The winch seat of a boat trailer straddles a post and is held there by one cross bolt. The seat's arms stand wider than the post, and one of these parts fills the gap on each side.

Measured from the post's front face and the seat's top face:
- The post is 60 mm wide and 40 mm deep. The arms' inner faces are 77 mm apart.
- The arms are flat from 14 to 40 mm down; above that they bend into the seat.
- The M10 bolt crosses 20 mm back and 27 mm down.
- An 8 mm heel plate, 40.5 to 48.5 mm back, joins the two parts behind the post. It reaches 62 mm down and stops the seat tipping.
- At full winch pull each part takes 6 kN from the heel and 8 kN from the bolt.
- The seat must still slide on the post. Salt water.
- 2,000 a year.

Each side has a gap of 8.5 mm. An 8 mm plate leaves 0.5 mm, enough for the seat to slide, and the bolt then draws the arms in until the packers grip the post.

The plate is 56 × 48 mm. Its 56 mm length covers the post's 40 mm depth and runs 7.5 mm past the heel, as a ledge for the heel's weld. It starts 14 mm down, clear of the arm's bend, and ends level with the heel at 62 mm. That puts it 22 mm below the arm's edge, where there is room for a weld between the two.

The 11 mm hole takes the bolt. Even if the packer took all 8 kN, the bearing pressure would be 8000 / (10 × 8) = 100 MPa, easy for S355. It is laser-cut with 2 mm corners, welded into the seat and galvanised with it.

The part in CadQuery (millimetres):

```python
"""Seat packer. Origin at the centre of one face, 28 mm behind the post's front face and 38 mm below the seat's top face; x points back, y up."""

import cadquery as cq

THICK = 4
HEAVY = 8
HALF_INCH = 25.4 / 2
CLEAR = {6: 6.6, 8: 9, 10: 11, HALF_INCH: 13.5}  # clearance holes, ISO 273
POST = (40, 60, 4, 8)
POST_D = POST[0]
POST_HOLE_X = POST_D / 2
POST_HOLES = (-27, -85, -145)
SEAT_R = 8
ARM_TOP = -SEAT_R - THICK - 2
HEEL_Z = -62
PACKER_L = 56
length = PACKER_L
w = ARM_TOP - HEEL_Z
t = HEAVY
holes = [(POST_HOLE_X - PACKER_L / 2, POST_HOLES[0] - (ARM_TOP + HEEL_Z) / 2)]
r = 2

result = (
    cq.Workplane("XY")
    .box(length, w, t, centered=(True, True, False))
    .edges("|Z")
    .fillet(r)
    .faces(">Z")
    .workplane(origin=(0, 0, t))
    .pushPoints(holes)
    .hole(CLEAR[10])
)
```
